We need the upright spindle that takes drive from a crown wheel to a push-on propeller in a toy-sized quadcopter, turning at up to 7,500 rpm with 7 mN m and 0.45 N of upward thrust, and also taking a hand's push from above. Heights are from the arm's top face: plain bushes of 1.5 mm bore stand at z = -8.5 to -5.5 and -2.27 to 0.73, the wheel (1.56 mm bore) occupies z = -4.85 to -2.4 and is put on from above, and the propeller's slot of 1.48 x 1.02 mm engages from z = 1.85 to 3.7. Two sprung barbs on the propeller close to 0.44 mm from the axis at about z = 7.1 and must release by a hand's pull, while a conical seat in its top plate centres the upper end at z = 8.4; the build needs 1.2 million a year, for dry use.

At 1.2 million a year I head the shaft from 304 stainless wire, which upsets the collar and forms the flats without cutting. Only the journals and the groove are ground.

The journals are 1.46 mm, 0.04 mm under the bushes. A 2.4 mm collar stands 0.03 mm above the lower bush, so a push from above lands there and not on the wheel. The wheel's seat is 1.6 mm with a straight knurl, 0.04 mm over the wheel's bore and larger than the upper journal, so the wheel passes that journal freely.

Two flats 1.0 mm apart drive the propeller. Counting only a 1.0 mm round core, the stress is 16 x 7 / (π x 1.0³) = 36 MPa, which is low for this steel.

The 0.8 mm groove lies above the driving slot, so it carries no torque. Its upper flank is at 45 degrees and spreads the barbs when a hand pulls. The end is a cone, to meet the seat in the plate.

The part in build123d (millimetres):

```python
"""Rotor shaft. The wheel's seat has a straight knurl, the hub's two flats. The collar comes down on the lower bush, which so takes a push on the propeller."""

import math
from build123d import *

CROWN_HUB = (-4.85, -2.4)
END_PLAY = (0.03, 0.13)  # the spindle's room under its collar, and over the wheel's hub
BUSH_LENGTH = 3
BUSH_SEATS = (-8.5, CROWN_HUB[1] + END_PLAY[1])
JOURNAL_D, WHEEL_SEAT_D, COLLAR_D, COLLAR_UNDER, SHAFT_FOOT = 1.46, 1.6, 2.4, BUSH_SEATS[0] + BUSH_LENGTH + END_PLAY[0], -8.4
SHAFT_FLATS, FLATS_START, GROOVE_D, GROOVE_Z, SHAFT_TIP, TIP_D = 1.0, 1.1, 0.8, (6.85, 7.15), 8.4, 0.5


def tan(degrees):
    return math.tan(math.radians(degrees))


def slab(x0, x1, y0, y1, z0, z1):
    with BuildPart() as block:
        with Locations(((x0 + x1) / 2, (y0 + y1) / 2, (z0 + z1) / 2)):
            Box(abs(x1 - x0), abs(y1 - y0), abs(z1 - z0))
    return block.part


def turned(profile):
    """A body of revolution about z from its (radius, height) corners; a third number rounds the corner."""
    with BuildPart() as body:
        with BuildSketch(Plane.XZ) as section:
            Polygon(*[corner[:2] for corner in profile], align=None)
            for r, z, size in (corner for corner in profile if len(corner) == 3):
                fillet(section.vertices().sort_by_distance((r, z, 0))[0], size)
        revolve(axis=Axis.Z)
    return body.part


def groove_profile():
    """The groove that the hub's barbs snap into; its upper flank of 45 degrees lets a hand pull the propeller off."""
    r, root = JOURNAL_D / 2, GROOVE_D / 2
    return [(r, GROOVE_Z[0] - (r - root) / tan(30)), (root, GROOVE_Z[0]), (root, GROOVE_Z[1]), (r, GROOVE_Z[1] + r - root)]


def shaft_profile(journal_d=JOURNAL_D, groove=()):
    """From the foot up: journal, collar, the wheel's seat, journal, the hub's seat and its pointed tip."""
    journal, wheel = journal_d / 2, WHEEL_SEAT_D / 2
    return [(0, SHAFT_FOOT), (JOURNAL_D / 2 - 0.2, SHAFT_FOOT), (journal, SHAFT_FOOT + 0.3), (journal, COLLAR_UNDER), (COLLAR_D / 2, COLLAR_UNDER), (COLLAR_D / 2, CROWN_HUB[0]),
            (wheel, CROWN_HUB[0]), (wheel, CROWN_HUB[1] - 0.3), (journal, CROWN_HUB[1] - 0.15), *groove, (journal, SHAFT_TIP - journal + TIP_D / 2), (TIP_D / 2, SHAFT_TIP), (0, SHAFT_TIP)]


def two_flats(across_flats, start, end):
    """What lies outside two flats along z that face +y and -y."""
    return [slab(-5, 5, side * across_flats / 2, side * 5, start, end) for side in (-1, 1)]


with BuildPart() as shaft:
    add(turned(shaft_profile(groove=groove_profile())))
    add(two_flats(SHAFT_FLATS, FLATS_START, SHAFT_TIP), mode=Mode.SUBTRACT)

result = shaft.part
```
